Silicone gel is poured into a power module through a hole in the floor of an unused nut pocket. Once the gel has cured, this part closes the hole against dirt but lets the air above the gel breathe.

Heights are from the underside of the floor, on the hole's axis.

- Hole: 4.5 mm diameter, straight, through a floor 2.1 mm thick.
- Pocket above the floor: hexagonal, 7.1 mm across flats at the bottom, open at 5.5 mm height. Nothing may stand out of it.
- Gel surface as poured: 1.5 mm below the floor; stay clear of it.
- Pushed in from above, and stays in by itself. The underside can't be reached.
- The inside warms from 20 to about 80 °C in service, and the gel swells.
- The enclosure is to meet UL 94 V-0.
- 50,000 pieces a year.

A tight seal would be wrong here. Air shut in at 20 °C and heated to 80 °C gains 353 / 293 - 1 = 20% in pressure, and the swelling gel adds more. So the plug has a groove 1 mm wide and 0.2 mm deep, which runs up the shank and out under the head.

It is pressed in silicone, which stands the heat and is soft enough for a barb to squeeze through the hole. The barb tapers from 3.7 mm, which finds the 4.5 mm hole easily, to 5.3 mm, which catches 0.4 mm under the floor, all round but at the groove. It is 1 mm long and ends 0.5 mm above the gel as poured.

The shank matches the floor's 2.1 mm, so head and barb hold it from both sides. The 6.5 mm head leaves 0.3 mm to the pocket's flats for the air to escape, and its top lies 2.4 mm below the rim.

The mould parts on a plane through the axis, so barb, head and groove all come free. The silicone's V-0 rating is still to be tested.

CAD program (CadQuery, mm):

```python
"""Filler plug."""

import cadquery as cq

WALL = 2
DECK_Z = 24
ROOF_Z = DECK_Z - WALL
TRENCH_DEPTH = 3.5
FILLER_D, FILLER_Z = 4.5, ROOF_Z - TRENCH_DEPTH
PLUG_HEAD_D, PLUG_HEAD_H, BARB, BARB_H = 6.5, 1, 0.4, 1
BREATHER_W, BREATHER_DEPTH = 1, 0.2
M4_H, M4_PLAY = 3.2, 0.2

shank, head_z = FILLER_D / 2, DECK_Z - M4_H - M4_PLAY - FILLER_Z
plug = (
    cq.Workplane("XZ")
    .polyline([
        (0, -BARB_H), (shank - BARB, -BARB_H), (shank + BARB, 0), (shank, 0), (shank, head_z),
        (PLUG_HEAD_D / 2, head_z), (PLUG_HEAD_D / 2, head_z + PLUG_HEAD_H), (0, head_z + PLUG_HEAD_H),
    ])
    .close()
    .revolve(360, (0, 0, 0), (0, 1, 0))
)
# Breathing groove up the shank and out under the head
groove = (
    cq.Workplane("XY", origin=(shank - BREATHER_DEPTH, 0, -BARB_H))
    .box(shank, BREATHER_W, BARB_H + head_z + BREATHER_DEPTH, centered=(False, True, False))
)
plug = plug.cut(groove)

result = plug
```
